A generator's engine and alternator ride on a skid with two long side rails. This part ties the rails together at their ends, and one design has to serve both ends of the skid.

Take the datum at mid-width, in the skid's end plane, level with its top. The rails' upright webs face each other at y = ±595 mm, and the rails are 216 mm deep. At the cable end two housing posts stand on the part. Their feet are folded sheet, 35 mm deep, from y = 457 to 595 on each side, with 9 mm holes 25 mm inward at y = ±485 and ±570. At the radiator end no post stands on it, but a cross member begins 52 mm inward.

Snow loads a post with 1.15 kN (1.5 kPa x 3.6 x 1.27 m on six posts). The part is outdoors for life. Quantity: 800 a year, two to a set.

The rails need a stiff tie, and the posts need a flat seat with threads. A channel gives both: 8 mm S235, laser-cut and folded, 1,190 mm long to fit between the webs, and 178 mm deep. It is welded in and painted afterwards.

The flanges point inward and are 50 mm wide. That covers the posts' 35 mm feet and still clears the radiator's cross member by 2 mm. The bends have an inside radius of 12 mm, so the top is flat from 20 mm inward, and the bolt line at 25 mm lies on the flat.

Four M8 threads are cut straight into the top flange. Their edges lie only 1 mm from the bend, where holes lasered in the flat blank would be pulled oval, so they are drilled and tapped after folding. Its 8 mm gives them one full diameter of thread, so no nuts are needed below. A post's 1.15 kN, 21 mm from the web's middle and spread over 138 mm, bends the flange with 16 N/mm². At the radiator end the four threads stay empty, which costs less than a second kind of part.

The model, in OpenSCAD:

```openscad
// Skid end.

$fn = 96;

SKID_T = 8;
SKID_IN = 595;
SKID_END_H = 178;
SKID_END_LIP = 50;
CROSS_R = 12;
SHEET = 2;
POST_SCREW_YS = [485, 570];
END_SCREW_X = 25;

eps = 0.01;
bend = CROSS_R + SKID_T;  // from the outer faces to the centre of a bend

// A block with its two left corners rounded about the centres of the bends.
module rounded(r, end) {
    inset = bend - r;
    hull() {
        for (z = [-bend, bend - SKID_END_H])
            translate([bend, z]) circle(r);
        translate([bend, inset - SKID_END_H])
            square([end - bend, SKID_END_H - 2 * inset]);
    }
}

// The section of the folded sheet.
module folded() {
    difference() {
        rounded(bend, SKID_END_LIP);
        rounded(CROSS_R, SKID_END_LIP + eps);
    }
}

// Holes under the heads of screws.
module drill(d, depth) {
    for (s = [-1, 1], y = POST_SCREW_YS)
        translate([END_SCREW_X, s * y, SHEET - depth])
            cylinder(d = d, h = depth);
}

difference() {
    rotate([90, 0, 0])
        linear_extrude(2 * SKID_IN, center = true) folded();
    drill(8, 12);
}
```
